Two telescopic poles on each side of a ball-catching net lean outward from a hub. This part holds them at their angle, and lets them slide down through it, closer to upright, when the hub is unpinned and let down 130 mm, hinges and all, for storage.

Datum: the centre of a 30 mm square frame leg, with x outward and y rearward. A 25 mm square rail runs along the leg's outer face, x 15 to 40, y -223 to 105. The part is carried on the rail's top.

Both poles are 26 mm tubes, hinged 443 mm below that top:
- front pole: hinge at (-170, 77), leaning 34 degrees, toward 60 degrees forward of outward
- rear pole: hinge at (-226, 65), leaning 26 degrees, toward 2.5 degrees forward of outward

A pole presses outward with up to 220 N. Indoor use. We need 2,000 a year, half of them for the opposite side.

The load is small; what counts is where each pole comes to rest. A flat 5 mm plate in S235, laser-cut, puts both slots in one piece and in true relation. Being flat, it serves the other side turned over, so one drawing covers all 2,000.

Each slot is 26.6 mm wide, 0.3 mm a side round the tube, and 44 mm long. The front pole, cut at its slant and through the plate's thickness, takes up about 35 mm, which leaves room for it to stand steeper. The slots' outer ends lie 318 and 233 mm from the hinges, measured level at the top face, so each tube touches there at its proper lean.

The plate is open around the leg and passes it as a 25 mm strip, which lies on the rail and is welded to it. Inboard it stops soon after the slots.

The part in CadQuery (millimetres):

```python
"""Guide plate."""

from math import cos, radians, sin, tan
import cadquery as cq

GAP = 0.05  # where two pieces touch along a line
BOX_25 = (25, 2, 3)


def sind(angle):
    return sin(radians(angle))


def cosd(angle):
    return cos(radians(angle))


def polar(centre, radius, angle):
    return (centre[0] + radius * cosd(angle), centre[1] + radius * sind(angle))


FRAME_Y = 595
ARCH_X = 268
ARCH_OUT = ARCH_X + 15
ARCH_IN = ARCH_X - 15
GUIDE_Z, GUIDE_T, GUIDE_FRONT, GUIDE_REAR, GUIDE_IN, GUIDE_SLOT = 1343, 5, 372, 700, 200, (44, 26.6)
POST_Y = 660
SLEEVE_TOP = 868
HUB_T = 6
CLEVIS_PIN = 26
PIVOT_Z = SLEEVE_TOP + HUB_T + CLEVIS_PIN
POLE_TUBE = (26, 1.7)
FRONT_POLE = dict(foot=(98, POST_Y + 12), lean=34, bearing=-60, length=1695, button=210, hook=(-0.55, 0.75, 0))
REAR_POLE = dict(foot=(42, POST_Y), lean=26, bearing=-2.5, length=1605, button=330, hook=(-0.6, -0.7, -0.2))


def outline(*corners, thickness):
    """A plate through corners (x, y), or (x, y, radius) where they are rounded; z = 0 is halfway through it."""
    plate = cq.Workplane("XY").polyline([corner[:2] for corner in corners]).close().extrude(thickness / 2, both=True)
    for x, y, *radius in corners:
        if radius:
            plate = plate.edges("|Z").edges(cq.selectors.NearestToPointSelector((x, y, 0))).fillet(radius[0])
    return plate


def make_guide_plate():
    """Each pole leans on the outer end of its slot. The leg's centre lies at x 268, y 595; z = 0 is halfway through the plate's thickness."""
    out = ARCH_OUT + BOX_25[0]
    plate = outline(
        (GUIDE_IN, GUIDE_FRONT - 10, 10),
        (out, GUIDE_FRONT, 6),
        (out, GUIDE_REAR, 6),
        (GUIDE_IN + 10, GUIDE_REAR - 8, 10),
        (GUIDE_IN + 10, FRAME_Y + 15.2, 4),
        (ARCH_OUT + 0.2, FRAME_Y + 15.2),
        (ARCH_OUT + 0.2, FRAME_Y - 15.2),
        (ARCH_IN, FRAME_Y - 15.2, 4),
        (ARCH_IN, 505, 20),
        (GUIDE_IN, 470, 20),
        thickness=GUIDE_T,
    )
    for pole in (FRONT_POLE, REAR_POLE):
        reach = (GUIDE_Z + GUIDE_T - PIVOT_Z) * tan(radians(pole["lean"])) + POLE_TUBE[0] / 2 / cosd(pole["lean"]) + GAP
        x, y = polar(pole["foot"], reach - GUIDE_SLOT[0] / 2, pole["bearing"])
        slot = (
            cq.Workplane("XY")
            .box(*GUIDE_SLOT, GUIDE_T)
            .edges("|Z")
            .fillet(6)
            .rotate((0, 0, 0), (0, 0, 1), pole["bearing"])
            .translate((x, y, 0))
        )
        plate = plate.cut(slot)
    return plate


result = make_guide_plate()
```
